Design a pull starter's driver, which turns the engine. Heights start at the reel's hub face, on which the driver rests; angles run counterclockwise, seen from the engine.

- Fixed post, 10.4 mm thick. A 12 mm washer at 7.6 retains the driver; the screw's 9.4 mm head ends at 11.1.
- Two opposed pawls, at heights 7 to 13, push on steps on a 30 mm circle. They catch within a third of a turn, drive clockwise and slip in reverse.
- Torque 3.6 N·m; a single pawl gives 290 N.
- A coil spring, 17 mm inside, 21 outside, reaches height 7. Its 2 mm leg, 10 mm out at 13°, reaches 14.
- The reel's recess is 36.2 mm wide, its brim at 5. A block, from −42° to 42° and up to 1.1, must limit travel to 100°. The spring's hook reaches −4.3; its peg, inside 14 mm radius, −2.5.
- 100,000 a year.

Opposed pawls need an even number of steps, and two would be half a turn apart. So there are four teeth, each with a steep driving face and a ramp for the return. They stand from height 5 to 14.5, past the pawls' whole reach.

PA6-GF30 carries the load and moulds between two plates without slides. I estimate 75 MPa at the tooth roots with a single pawl, against about 110 MPa of strength when damp.

The bore has 0.125 mm of play a side. A well takes washer and screw head, with 0.4 mm of end play. From below, a ring-shaped room takes the coil, and a 2.3 mm hole through one tooth takes its leg. The other three teeth are cored. Between well and room, the hub hangs on a rounded neck of only 1.3 mm.

Under the flange a lug of 176° reaches down to −3, above the spring's hook. With the block's 84°, that leaves 100° of travel.

CAD program (FreeCAD, mm):

```python
"""Cam: the driver. The reel's hub face, where the brief's heights start, is at z = 17 here. The damper is the coil spring."""

import math
import FreeCAD as App
import Part
from FreeCAD import Vector

DRAFT = 0.6
PLAY = 0.125  # a side, on running fits
END_PLAY, ROOT_R, LEAD_IN = 0.4, 0.5, 0.7
POST_TIP_R = 5.2
POST_Z = 24.6
REEL_Z = 22
WEB_Z = 9.2
WEB = 1.5
HUB_R = 7.8
HUB_Z = 17
NEST_SPAN = 84
CAM_Z, CAM_TIP_R, CAM_FLAT, TOOTH_FACE, RAMP_FROM, TEETH, TEETH_AT = 31.5, 15, 10.5, 4.4, 6, 4, 46
FLANGE_R, WELL_R, WELL_FLOOR_R, LEG_HOLE = 17.6, 7.9, 7.3, 2.3
MARK_R, MARK_D, SLIT_W, SLIT_Z, SLIT_DEPTH = 14, 3.9, 8, 25.2, 0.9
FLANGE, LIP_Z, LIP, LUG_Z, LUG = 2, 18.5, 1.4, 14, 2.2
COIL_ROOM_R, COIL_ROOM_Z, NECK_FILLET = 10.7, 24.4, 1.2
TOOTH_CORE_D, TOOTH_CORE_R, TOOTH_CORE_AT = 2, 11.1, 40  # too narrow for the damper's leg to stray into
WELL_Z = POST_Z - END_PLAY
WIRE_D = 2
COIL_R = 9.5
LEG_AT = -4.5
COILS = 5.5
COIL_PITCH = 2.05
WIRE_BEND_R = 3
TWIST = 100
COIL_Z = WEB_Z + WEB + WIRE_D / 2

ORIGIN, X, Z = Vector(0, 0, 0), Vector(1, 0, 0), Vector(0, 0, 1)


def polar(r, angle):
    return r * math.cos(math.radians(angle)), r * math.sin(math.radians(angle))


def lean(height):
    """What a drafted wall gains over this height."""
    return height * math.tan(math.radians(DRAFT))


def polygon(points):
    """Flat face with these corners."""
    return Part.Face(Part.makePolygon([Vector(*p) for p in points + points[:1]]))


def revolved(points, angle=360):
    """Solid turned about the axis from an outline of radii and heights."""
    return polygon([(r, 0, z) for r, z in points]).revolve(ORIGIN, Z, angle)


def edges_at(shape, z):
    """The edges that lie at this height."""
    return [e for e in shape.Edges if all(abs(v.Z - z) < 1e-5 for v in e.Vertexes)]


def coil_room():
    """Room for the damper in the cam, well rounded where the hub hangs on the head; it opens at the foot of each ramp as a slit."""
    rise = COIL_ROOM_Z - HUB_Z
    room = revolved([
        (HUB_R, HUB_Z), (COIL_ROOM_R + lean(rise), HUB_Z), (COIL_ROOM_R, COIL_ROOM_Z), (HUB_R + lean(rise), COIL_ROOM_Z),
    ])
    inner = min(edges_at(room, COIL_ROOM_Z), key=lambda e: e.Length)
    room = room.makeFillet(NECK_FILLET + 0.2, [inner])
    outer = max(edges_at(room, COIL_ROOM_Z), key=lambda e: e.Length)
    room = room.makeFillet(ROOT_R, [outer])
    gain = lean(SLIT_Z - HUB_Z)
    # A wedge narrows along y, so it is stood up
    slit = Part.makeWedge(
        CAM_FLAT - SLIT_DEPTH, HUB_Z, -SLIT_W / 2, -SLIT_W / 2 + gain, CAM_FLAT - SLIT_DEPTH + gain,
        CAM_FLAT + SLIT_DEPTH, SLIT_Z, SLIT_W / 2, SLIT_W / 2 - gain, CAM_FLAT + SLIT_DEPTH - gain,
    ).rotated(ORIGIN, X, 90)
    return room.multiFuse([slit.rotated(ORIGIN, Z, TEETH_AT + k * 360 / TEETH) for k in range(TEETH)])


def cam_cores():
    """The bore that runs on the post, the hole for the damper's leg, and a hollow under each of the other three teeth."""
    bore, coil_top = POST_TIP_R + PLAY, COIL_Z + COILS * COIL_PITCH
    post = revolved([
        (0, HUB_Z), (bore + LEAD_IN, HUB_Z), (bore + lean(WELL_Z - HUB_Z), HUB_Z + LEAD_IN), (bore, WELL_Z), (0, WELL_Z),
    ])
    leg = Part.makeCone(
        LEG_HOLE / 2 + lean(CAM_Z - LIP_Z), LEG_HOLE / 2, CAM_Z - LIP_Z, Vector(COIL_R, WIRE_BEND_R, LIP_Z)
    )
    # A slope that leads the leg into its hole and clears its bend
    half = WIRE_D / 2 + 0.1
    slope = polygon([
        (COIL_R - half, -LEAD_IN, coil_top),
        (COIL_R - half, WIRE_BEND_R, coil_top),
        (COIL_R - half, WIRE_BEND_R, coil_top + WIRE_BEND_R + LEAD_IN),
    ]).extrude(Vector(2 * half, 0, 0))
    height = CAM_Z - FLANGE - LIP_Z
    hollows = [
        Part.makeCone(
            TOOTH_CORE_D / 2, TOOTH_CORE_D / 2 - lean(height), height,
            Vector(*polar(TOOTH_CORE_R, TEETH_AT + TOOTH_CORE_AT + k * 360 / TEETH), LIP_Z),
        )
        for k in range(TEETH - 1)
    ]
    return post.multiFuse([leg.fuse(slope).rotated(ORIGIN, Z, LEG_AT)] + hollows)


cam = revolved([
    (0, HUB_Z), (HUB_R + 0.5, HUB_Z), (HUB_R + 0.5, REEL_Z - FLANGE), (FLANGE_R - LIP, REEL_Z - FLANGE), (FLANGE_R - LIP + 0.05, LIP_Z),
    (FLANGE_R - 0.05, LIP_Z), (FLANGE_R, REEL_Z - 0.3), (FLANGE_R - 0.3, REEL_Z), (0, REEL_Z),
])

# The lug rests on one end of the reel's block (NEST_SPAN), and meets the other when the damper is wound up
drafted = math.degrees(lean(REEL_Z - FLANGE - WEB_Z - WEB) / FLANGE_R)
start = NEST_SPAN / 2 - drafted
end = start + 360 - NEST_SPAN - TWIST + 2 * drafted
lug_top = REEL_Z - FLANGE
gain = lean(lug_top - LUG_Z)
lug = revolved([
    (FLANGE_R - 0.2 - LUG, lug_top), (FLANGE_R - 0.2, lug_top),
    (FLANGE_R - 0.2 - gain, LUG_Z), (FLANGE_R - 0.2 - LUG + gain, LUG_Z),
], end - start + 10).rotated(ORIGIN, Z, start - 5)
# Trim both ends to their drafted faces
for at, side in ((start, 1), (end, -1)):
    waste = polygon([
        (10, 0, lug_top), (10, side * gain, LUG_Z), (10, -side * 3, LUG_Z), (10, -side * 3, lug_top),
    ]).extrude(Vector(10, 0, 0))
    lug = lug.cut(waste.rotated(ORIGIN, Z, at))
cam = cam.fuse(lug).removeSplitter()

# Teeth: a steep face that drives clockwise, and a ramp for the engine's pawls to ride over
tip = (TOOTH_FACE, -math.sqrt(CAM_TIP_R**2 - TOOTH_FACE**2))
root = ROOT_R + 0.2
height = CAM_Z - REEL_Z
gain = lean(height)

# The flat between two teeth, as a bar from the axis
flat = polygon([
    (0, -RAMP_FROM, REEL_Z), (CAM_FLAT, -RAMP_FROM, REEL_Z), (CAM_FLAT - gain, -RAMP_FROM, CAM_Z), (0, -RAMP_FROM, CAM_Z),
]).extrude(Vector(0, RAMP_FROM + TOOTH_FACE - root, 0))

# The ramp is an arc that leaves the flat smoothly and ends at the tip
run = CAM_FLAT - tip[0]
ramp_r = (run**2 + (tip[1] + RAMP_FROM) ** 2) / (2 * run)
ramp_centre = Vector(CAM_FLAT - ramp_r, -RAMP_FROM, REEL_Z)
tooth = Part.makeCone(ramp_r, ramp_r - gain, height, ramp_centre, Z, 90).rotated(ramp_centre, Z, -90)
tooth = tooth.cut(Part.makeBox(TOOTH_FACE - root, 15, height, Vector(0, -20, REEL_Z)))

# The steep face, and the round at its root
root_y = -CAM_FLAT - root
steep = polygon([
    (0, root_y, REEL_Z), (TOOTH_FACE, root_y, REEL_Z), (TOOTH_FACE + gain, root_y, CAM_Z), (0, root_y, CAM_Z),
]).extrude(Vector(0, -10, 0))
tooth = tooth.cut(steep)
tooth = tooth.cut(Part.makeCone(root, root + gain, height, Vector(TOOTH_FACE - root, root_y, REEL_Z), Z, 90))

parts = []
for k in range(TEETH):
    at = TEETH_AT - k * 360 / TEETH
    parts += [flat.rotated(ORIGIN, Z, at), tooth.rotated(ORIGIN, Z, at)]
teeth = parts[0].multiFuse(parts[1:]).removeSplitter()
teeth = teeth.makeChamfer(0.2, edges_at(teeth, CAM_Z))
cam = cam.fuse(teeth).removeSplitter()

# Well for the screw
well = Part.makeCone(WELL_FLOOR_R, WELL_R, CAM_Z - WELL_Z, Vector(0, 0, WELL_Z))
well = well.makeFillet(NECK_FILLET, edges_at(well, WELL_Z))
cam = cam.cut(well).cut(coil_room()).cut(cam_cores())

# Ejector marks
for k in range(TEETH):
    x, y = polar(MARK_R, TEETH_AT + k * 360 / TEETH)
    cam = cam.cut(Part.makeCone(MARK_D / 2 - 0.3, MARK_D / 2, 0.3, Vector(x, y, REEL_Z - 0.3)))

result = cam.removeSplitter()
Part.show(result)
```
